- Keeps a ball bearing, 17 x 35 x 10, from being pushed out of its seat by a mitre gear's thrust. The bearing sits deep in the hand of a welding robot.
- All distances start at the bearing's exposed face and run out of the bore.
- The aluminium housing's bore: 35 mm across to 2 mm, then 38 mm across to 40 mm. There it opens into a flat-bottomed recess, 60 mm across.
- A reducer begins at 52 mm.
- Only the bearing's outer ring may be touched: the zone from 31 to 35 mm across.
- A shaft turns through the middle at up to 3,780 rpm, with a circlip next to the bearing that sweeps 24 mm.
- Thrust about 160 N at peak. Greased room.
- Quantity: 300 a year.

The bearing lies 40 mm below the nearest face that can take screws, so the retainer is a long sleeve with a flange.

Its nose is 34.5 mm outside and 31 inside, and so presses on the outer ring alone. The same 31 mm bore runs right through and clears the circlip by 3.5 mm all round. The nose is 4 mm long while the narrow bore is only 2 deep, so the sleeve's step can't touch the housing before the nose reaches the ring.

Behind it the sleeve is 37.96 mm across and is centred by the 38 mm bore. The flange is 56 mm across and 4 thick, with holes for three M4 on a 46 mm circle. Cap heads 4 mm high end at 48.25 mm, 3.75 short of the reducer.

One length decides whether the ring is held. With an even 40 mm from the nose's tip to the flange's underside, both would land together, but a bearing of this size may be up to 0.12 mm narrow, so the flange could seat first and leave the ring loose by that much. The piece therefore measures 40.25 mm there, to ±0.05, and the housing's designer is asked to hold the 50 mm from the bearing's shoulder to the recess's floor to ±0.05 as well. Then the flange always stands 0.03 to 0.35 mm clear and the screws clamp the ring. They get 1 N m each and no more, with thread-locker, since the flange has nothing under it.

Each screw sees 160 / 3 = 53 N of the thrust, but its own pull is far greater: 1 N m / (0.2 x 4 mm) = 1,250 N. Together that is some 1,300 N, 4 mm out from the sleeve. If only 15 mm of the flange's width bears it, the flange bends at 1,300 x 4 / (15 x 4² / 6) = 130 MPa. 6061-T6 yields at about 240, so it is strong enough, and light. The piece is turned from bar and drilled.

The model, in FreeCAD:

```python
"""Bearing retainer. z runs out of the bore, and the bearing's exposed face lies at z = 40."""

import math
import FreeCAD as App
import Part
from FreeCAD import Vector

FIT = 0.04
LEAD_IN = 0.5  # chamfer of seats, pilots and turned edges
CLEARANCE = {3: 3.4, 4: 4.5, 5: 5.5, 6: 6.6, 8: 9, 10: 11, 12: 13.5}


def polar(r, angle):
    return r * math.cos(math.radians(angle)), r * math.sin(math.radians(angle))


def circle(d, count, start=0):
    return [polar(d / 2, start + 360 * k / count) for k in range(count)]


TWIST_BEARING_AT = 30
BEARINGS = {"6902": (15, 28, 7), "6003": (17, 35, 10), "6805": (25, 37, 7)}
TWIST_JOURNAL = TWIST_BEARING_AT + BEARINGS["6003"][2]

# it holds the twist bearing against the mitre gear's thrust
PILOT = 38
NOSE = 4
SEAT = 80
GAP = 0.25
FLANGE = 56
BORE = 31
BOLT = 4
GRIP = 4
SPOTS = circle(46, 3, 60)
RETAINER_UNDER = SEAT + GAP  # the flange's underside, 40.25 ± 0.05 from the nose's tip: it stays clear of the housing, so that the nose always clamps the ring
RETAINER_TOP = RETAINER_UNDER + GRIP

# Half section (r, z), with the outer corners broken
bore_r = BORE / 2
nose_r = (BEARINGS["6003"][1] - 0.5) / 2
pilot_r = (PILOT - FIT) / 2
flange_r = FLANGE / 2
shoulder = TWIST_JOURNAL + NOSE
section = [
    (bore_r + LEAD_IN, TWIST_JOURNAL),
    (nose_r - LEAD_IN, TWIST_JOURNAL),
    (nose_r, TWIST_JOURNAL + LEAD_IN),
    (nose_r, shoulder),
    (pilot_r - LEAD_IN, shoulder),
    (pilot_r, shoulder + LEAD_IN),
    (pilot_r, RETAINER_UNDER),
    (flange_r - LEAD_IN, RETAINER_UNDER),
    (flange_r, RETAINER_UNDER + LEAD_IN),
    (flange_r, RETAINER_TOP - LEAD_IN),
    (flange_r - LEAD_IN, RETAINER_TOP),
    (bore_r + LEAD_IN, RETAINER_TOP),
    (bore_r, RETAINER_TOP - LEAD_IN),
    (bore_r, TWIST_JOURNAL + LEAD_IN),
]
points = [Vector(r, 0, z) for r, z in section]
profile = Part.Face(Part.makePolygon(points + points[:1]))
piece = profile.revolve(Vector(0, 0, 0), Vector(0, 0, 1), 360)

# Clearance holes through the flange
holes = [Part.makeCylinder(CLEARANCE[BOLT] / 2, GRIP + 1, Vector(x, y, RETAINER_UNDER - 0.5)) for x, y in SPOTS]

result = piece.cut(holes)
Part.show(result)
```
